A ring must lock the gland of a log splitter's hydraulic cylinder into its tube. The tube's bore is 101.6 mm, with a groove 106.1 mm across whose outer flank is a quarter round of 2.25 mm radius. The gland has a matching round seat, and a 96.9 mm neck that slides into the ring once it is in place. At the end of each full stroke the gland pushes outward with up to 195 kN. The ring goes in through the bore by hand, has to spring out into the groove, and must come out again for new seals with a pick. The mouth of the tube is open to rain. Yearly need: 5,000.

The two round seats call for round wire of 4.5 mm, bent to a mean diameter of 101.6 mm. Half of it then sits in the tube and half against the gland, and its inside, 97.1 mm, clears the neck by 0.2 mm.

The load tries to shear the wire along its middle: 195,000 / (297 × 4.5) = 146 MPa, which is easy for spring steel.

To pass the bore, the ring's mean diameter has to shrink by 4.5 mm, which closes the gap by 14 mm. I leave out 25 degrees, about 22 mm, so the ends don't meet. Bent evenly, the wire sees about 430 MPa more on the way in, and it springs back.

The ends are chamfered by 1.2 mm so that a pick gets under them. The ring is coiled, cut, stress relieved and coated with zinc flake against the rain. Electroplated zinc is ruled out: it can leave hydrogen in hard spring wire, and the ring could then crack under the gland's load.

The model, in CadQuery:

```python
"""Retaining ring."""

import cadquery as cq

BORE = 101.6
RING_WIRE = 4.5
RING_GAP = 25  # degrees, enough to close the ring into the bore
RING_POINT = 1.2  # chamfered ends let a pick under the ring

ring = (
    cq.Workplane("XZ")
    .moveTo(BORE / 2, 0)
    .circle(RING_WIRE / 2)
    .revolve(360 - RING_GAP, (0, 0, 0), (0, 1, 0))
    .faces("%PLANE")
    .edges()
    .chamfer(RING_POINT)
)

result = ring
```
